A pool robot's filter bag sits on the bottom lid, round a raised collar, and comes out with the lid. Dirty water must not slip past between lid and body. Design the flat piece, sewn to the bag's lower edge, that stops it. 6,000 a year.

From the lid's centre:

- The collar is 282 mm by 196 mm outside, with corners of 4 mm radius and a radius of 1.2 mm at its root.
- The body's sill stands round it, 328 by 221 mm outside, about 2.7 mm thick. With the lid snapped in, 0.6 mm is left between sill and lid.
- In the middle of each long-axis end, at x = ±153, a ledge of the lid rises, 34 mm wide. The body has a walled pocket for it: its inner wall covers x = 150.4 to 152.6, and its side walls start at y = ±21.
- Outside each ledge, in line with the sill, a spring tab of the body reaches down past the lid's edge and holds the lid. It is 34 mm wide, between two slots of 1.6 mm that let water into the pocket.

The owner rinses it with a hose after each run. It will see chlorine and sand, and be pinched some hundreds of times.

The piece is a washer for a large, uneven joint that is opened after every run. Polyester cloth sews straight to the bag, bears chlorine and rinses clean; a rubber ring would need gluing or its own groove. A steel-rule die cuts it flat in one stroke.

The cloth is 1 mm thick and the gap 0.6 mm, so snapping the lid in pinches it all round. Suction then draws the lid tighter.

The outline follows the sill's outside, 328 × 221 mm, so the sill stands on cloth everywhere but at the two cut-outs below. The opening is 282.4 × 196.4 mm, 0.2 mm clear of the collar's sides. Its edge rides about 0.5 mm up the radius at the collar's root; the soft cloth lies flat again before it reaches the sill, some 8 mm away.

At each end a cut-out, 40 mm wide and 11.3 mm deep, lets the lid's ledge and the body's tab through. It ends just outside the pocket's inner wall and just inside its side walls, so these press on cloth too and the seal has no break.

The model, in CadQuery:

```python
"""Bag brim. Pinched between the lid and the body's sill, it seals the suction chamber all round; the suction draws it tighter."""

import cadquery as cq

LID_X = 164
LID_Y = 110.4
COLLAR_X = 141
COLLAR_Y = 98
BAG_T = 1
BRIM_GAP = 0.2  # beside the collar; the cloth's edge rides up the radius at its root
NICHE_X, NICHE_Y = 153, 21  # inner face of the lid's ledge, and inside of the side walls of the body's pocket

# It lies under the sill, except at the body's tabs, and under the walls of both pockets.
brim = (
    cq.Workplane("XY")
    .rect(2 * LID_X, 2 * LID_Y)
    .extrude(BAG_T)
    .edges("|Z")
    .fillet(6)
    .pushPoints([(-LID_X, 0), (LID_X, 0)])
    .rect(2 * (LID_X - NICHE_X + 0.3), 2 * (NICHE_Y - 1))
    .cutBlind(BAG_T)
    .edges("|Z")
    .edges(cq.selectors.BoxSelector((-LID_X - 1, -NICHE_Y, -1), (LID_X + 1, NICHE_Y, BAG_T + 1)))
    .fillet(1)
    .faces(">Z")
    .workplane(origin=(0, 0, BAG_T))
    .rect(2 * (COLLAR_X + BRIM_GAP), 2 * (COLLAR_Y + BRIM_GAP))
    .cutThruAll()
)

result = brim
```
